- Carries the holder of a zeroing gauge out from a robot's shoulder housing toward the moving link.
- Datum: centre of a round cast pad, 72 mm across, z outward. y runs along the shoulder axis, away from the link; x runs square to it.
- Pad: two M8 threads, 18 deep, at x = −13, y = ±14.
- Gauge holder: a flat strip, 40 wide, centred at y = −108. Its underside passes through z = 30 at x = 0 and falls 22° toward +x. Two M6 screws hold it at y = −100, 16 and 40 mm down the slope; they reach 11 mm past its underside.
- Below, a round flange of radius 320 about the shoulder axis comes to 6 mm under the pad's plane.
- Load: the gauge and a careless hand.
- Quantity: 5 a year, used indoors.

The sloping seat and the overhang toward the link suggest a bar with one constant section. I saw it from 6061-T6 flat bar, 30 mm thick, and mill it to width. No stock strip has this bevel, and a die for an extrusion doesn't pay at 5 a year, so the 22° face is milled with the block tilted in the vice. The M6 holes are drilled and tapped in the same clamping, and the 9 mm holes with the block lying flat.

The section is 85 mm wide and 30 high. A flat 30 mm wide takes the M8 heads, 13 mm across; from there the bevel falls over the remaining 55 mm. The length of 156 mm runs from 28 mm behind the pad's centre to y = −128, the outer edge of the strip.

Two 9 mm holes pass straight down to the pad. The M6 threads stand square to the bevel and go right through. At the thinner place there are still 16 mm of metal, enough for the 11 mm of screw. The flat underside stays at the pad's plane, clear of the flange.

The part in OpenSCAD (millimetres):

```openscad
// Gauge block. The origin and x are the brief's, but here y points outward from the pad, and z along the shoulder axis toward the link.

$fn = 96;
eps = 0.01;

CLEAR_8 = 9;  // clearance hole for M8
TAP_6 = 6;    // M6 thread

// of the block's bevel; the block's rear, front and height
GAUGE_ANGLE = 22;
GAUGE_BLOCK = [-30, 55, 30];
GAUGE_BLOCK_Y = [-128, 28];
GAUGE_STRIP_WIDTH = 40;
GAUGE_TAB = 50;

GAUGE_SCREWS = [[-13, -14], [-13, 14]];
TAB_SCREWS = [[-12, 8], [12, 8]];
GAUGE_SECTION = [
    [GAUGE_BLOCK[0], 0],
    [GAUGE_BLOCK[1], 0],
    [GAUGE_BLOCK[1], GAUGE_BLOCK[2] - GAUGE_BLOCK[1] * tan(GAUGE_ANGLE)],
    [0, GAUGE_BLOCK[2]],
    [GAUGE_BLOCK[0], GAUGE_BLOCK[2]]
];

// Holes from the XY plane down into the metal.
module holes(spots, d, depth) {
    for (spot = spots)
        translate([spot[0], spot[1], -depth])
            cylinder(d = d, h = depth + eps);
}

// The strip's place on the bevel, with z out of the block.
module strip_at() {
    translate([0, GAUGE_BLOCK_Y[0] + GAUGE_STRIP_WIDTH / 2, GAUGE_BLOCK[2]])
        rotate([0, GAUGE_ANGLE, 0])
            translate([GAUGE_TAB / 2 + 3, 0, 0])
                children();
}

difference() {
    translate([0, 0, -GAUGE_BLOCK_Y[1]])
        linear_extrude(height = GAUGE_BLOCK_Y[1] - GAUGE_BLOCK_Y[0])
            polygon(GAUGE_SECTION);

    rotate([-90, 0, 0]) {
        // block screws
        translate([0, 0, GAUGE_BLOCK[2]])
            holes(GAUGE_SCREWS, CLEAR_8, GAUGE_BLOCK[2] + 1);

        // bracket screws
        strip_at()
            holes(TAB_SCREWS, TAP_6, 30);
    }
}
```
